The upper shell of a dry-seasoning dispenser keeps steam and spray off three canisters that staff refill from above. It is welded to a lower shell 288 mm wide and 195 mm deep. Taking the seam's level, the case's middle and its front as datum, the canisters' lids are 60.4 mm across, at 0 and 62 mm either side, 80 mm back, and end 209 mm up. A window closes the front; its hinges are welded to the left edge at 35 and 180 mm up, and its magnet is glued inside on the right. Tabs for a rear panel are welded inside both walls at 25 and 175 mm. A drying cartridge hangs inside the left wall on two M3 screws, 20 mm back, at 40 and 52 mm up. A loose cover closes the filling opening in the roof: its plug is 229 x 115 mm, with corners of 10 mm radius, and reaches 4 mm down; its rim is 242 x 128 mm. We need 300 a year.

Roof and both sides can be one strip, so there is no seam where water would stand. I cut it from 1.5 mm stainless 304 and roll the two upper corners to an inside radius of 20 mm, which is easy to wipe.

At 230 mm high, the roof clears the lids by 19.5 mm, and the cover's plug, which hangs 2.5 mm below the roof, clears them by 17 mm. The filling opening is 230 x 116 mm. The row of lids is 184 mm wide, so about 23 mm stays free at each end, and some 50 mm behind the lids gives room for fingers. Its corners have a 10 mm radius. The cover's plug has 0.5 mm of play all round in it, and the rim laps the roof by 6 mm. That keeps spray out but is no seal, so staff should wipe the roof dry before they lift the cover. Some steam can still creep in under the rim. Only the drying cartridge takes that up, and how long it lasts has to be tried in a steaming kitchen.

Two 3.4 mm holes take the cartridge's screws from outside. The front and rear edges stay plain for the window and the panel.

The model, in CadQuery:

```python
"""Case top, in the whole machine's coordinates: the seam is at z = 1295, the case's middle at x = -264 and its front at y = 510; y runs to the back, z up."""

import cadquery as cq

SKIN = 1.5
CLEAR = {3: 3.4, 4: 4.5, 5: 5.5, 6: 6.6, 8: 9}
CASE_X, CASE_Y, CASE_Z, CASE_R, SILL_Z = (-408, -120), (510, 705), (1246, 1525), 20, 1295
FILL_X = (-378, -148)
FILL_Y = (556, 672)
DESICCANT_SCREWS = [(530, 1335), (530, 1347)]

width = CASE_X[1] - CASE_X[0]
depth = CASE_Y[1] - CASE_Y[0]
height = CASE_Z[1] - SILL_Z

room = (
    cq.Workplane("XY", origin=(CASE_X[0] + SKIN, CASE_Y[0], SILL_Z))
    .box(width - 2 * SKIN, depth, height - SKIN, centered=False)
    .edges("|Y and >Z")
    .fillet(CASE_R)
)

fill = (
    cq.Workplane("XY", origin=(sum(FILL_X) / 2, sum(FILL_Y) / 2, CASE_Z[1] - SKIN))
    .rect(FILL_X[1] - FILL_X[0], FILL_Y[1] - FILL_Y[0])
    .extrude(SKIN)
    .edges("|Z")
    .fillet(10)
)

desiccant_holes = (
    cq.Workplane("YZ", origin=(CASE_X[0], 0, 0))
    .pushPoints(DESICCANT_SCREWS)
    .circle(CLEAR[3] / 2)
    .extrude(SKIN)
)

top = (
    cq.Workplane("XY", origin=(CASE_X[0], CASE_Y[0], SILL_Z))
    .box(width, depth, height, centered=False)
    .edges("|Y and >Z")
    .fillet(CASE_R + SKIN)
    .cut(room)
    .cut(fill)
    .cut(desiccant_holes)
)

result = top
```
